- Three of these share the last stage of a toy's planetary reducer, between a 9-tooth sun and a fixed 33-tooth ring, both nylon.
- Teeth: module 0.3, pressure angle 25°, 0.05 mm of backlash in each mesh.
- Each turns on a nylon pin of 1.45 mm, 3.15 mm from the reducer's axis.
- Axial room between the carrier plates: 2.5 mm. The pin comes from one plate and is 2.35 mm long; over the last 0.15 mm its foot flares to 1.75 mm at that plate.
- At stall the stage gives 46 mN m: 2.4 N at each of the planet's two meshes, 4.9 N on its pin.
- Turns on its pin at about 440 rpm, greased once for life.
- Planets are dropped onto the pins by hand, and the ring is then slid over them.
- 120,000 a year.

Ring and sun leave (33 - 9) / 2 = 12 teeth. What remains open is the width, the bore, the ends and the material.

The width takes nearly all the axial room: 2.4 mm, with 0.05 mm free at each side. At 2.4 N the sun's 9 teeth then bear about 17 MPa at the root, and the planet's 12, with a Lewis factor of 0.28, 2.4 / (2.4 x 0.3 x 0.28) = 12 MPa. Acetal carries that and wears well against nylon. Each tooth root is a single arc, which avoids a sharp corner in so small a tooth.

The bore is 1.5 mm, 0.05 mm over the pin, so the pin locates the gear no more loosely than the backlash allows. The pin presses on about 1.9 mm of bore: 4.9 / (1.45 x 1.9) = 1.8 MPa.

One end opens in a funnel 2.7 mm wide and 0.3 mm deep. It leads the pin in, and the moulding gate sits in it, where its stub touches nothing. It also clears the pin's flared foot, so each planet must go on funnel first: the other way up, the bore's edge meets the flare 0.125 mm from the plate, with only 0.1 mm free in all, and rubs. The teeth are chamfered at both ends, so that ring and sun slide into mesh.

The model, in build123d:

```python
"""Output planet."""

import math
from build123d import *

MODULE, PRESSURE, BACKLASH = 0.3, 25, 0.05  # reducer teeth
PLANET_TEETH = 12
ADDENDUM = 0.9
DEDENDUM = 1.15
TOOTH_LEAD, TOOTH_LEAD_H = 0.3, 0.15  # chamfer of the teeth that slide into mesh
GEAR_WS = (1.2, 1.2, 2.4)  # face width of each stage from the motor on; at stall the last sun's teeth bear 17 MPa, its planets' pins 20
STAGES = len(GEAR_WS)
PLANET_BORE = 1.5
PLANET_MOUTH_D = 2.7
PIP_ROOM_H = 0.3
DOWN = (Align.CENTER, Align.CENTER, Align.MAX)


def polar(radius, angle):
    return radius * math.cos(angle), radius * math.sin(angle)


def toothed(teeth, flank, root, rounded=False):
    """A wheel's outline from one flank, given as (radius, half angle of the tooth) from its foot to its tip; rounded: each root is one arc."""
    step, (foot, wide), (tip, narrow) = 2 * math.pi / teeth, flank[0], flank[-1]
    with BuildSketch() as outline:
        with BuildLine():
            for at in (i * step for i in range(teeth)):
                Spline([polar(r, at - half) for r, half in flank])
                RadiusArc(polar(tip, at - narrow), polar(tip, at + narrow), -tip)
                Spline([polar(r, at + half) for r, half in flank[::-1]])
                if foot > root and rounded:
                    ThreePointArc(polar(foot, at + wide), polar(root, at + step / 2), polar(foot, at + step - wide))
                    continue
                if foot > root:
                    Line(polar(foot, at + wide), polar(root, at + wide))
                    Line(polar(root, at + step - wide), polar(foot, at + step - wide))
                RadiusArc(polar(root, at + wide), polar(root, at + step - wide), -root)
        make_face()
    return outline.sketch


def spur(teeth, addendum=ADDENDUM, dedendum=DEDENDUM, thinner=BACKLASH / 2):
    """Involute teeth of the reducer, one of them on +x."""
    pitch = MODULE * teeth / 2
    base, tip, root = pitch * math.cos(math.radians(PRESSURE)), pitch + addendum * MODULE, pitch - dedendum * MODULE
    involute = lambda r: math.sqrt((r / base) ** 2 - 1) - math.acos(base / r)
    half = (math.pi * MODULE / 2 - thinner) / (2 * pitch) + involute(pitch)
    foot = max(base, root)
    return toothed(teeth, [(r, half - involute(r)) for r in (foot + (tip - foot) * i / 4 for i in range(5))], root, rounded=True)


def spur_gear(teeth, wide, both_ends=False):
    """Stands on z = 0; the teeth are chamfered at the top, or at both ends."""
    outline, tip, over = spur(teeth), MODULE * (teeth / 2 + ADDENDUM), 2
    inner, outer, high = tip - TOOTH_LEAD, tip + (over - 1) * TOOTH_LEAD, over * TOOTH_LEAD_H
    with BuildPart() as gear:
        extrude(outline, wide)
        with BuildSketch(Plane.XZ):
            Polygon((inner, wide), (outer, wide - high), (outer, wide), align=None)
            if both_ends:
                Polygon((inner, 0), (outer, 0), (outer, high), align=None)
        revolve(axis=Axis.Z, mode=Mode.SUBTRACT)
    return gear.part


stage = STAGES - 1

wide = GEAR_WS[stage]
blank = spur_gear(PLANET_TEETH, wide, both_ends=True)
with BuildPart() as part:
    add(blank)
    with Locations((0, 0, wide)):
        Hole(PLANET_BORE / 2)
        Cone(PLANET_BORE / 2, PLANET_MOUTH_D / 2, PIP_ROOM_H, align=DOWN, mode=Mode.SUBTRACT)

result = part.part
```
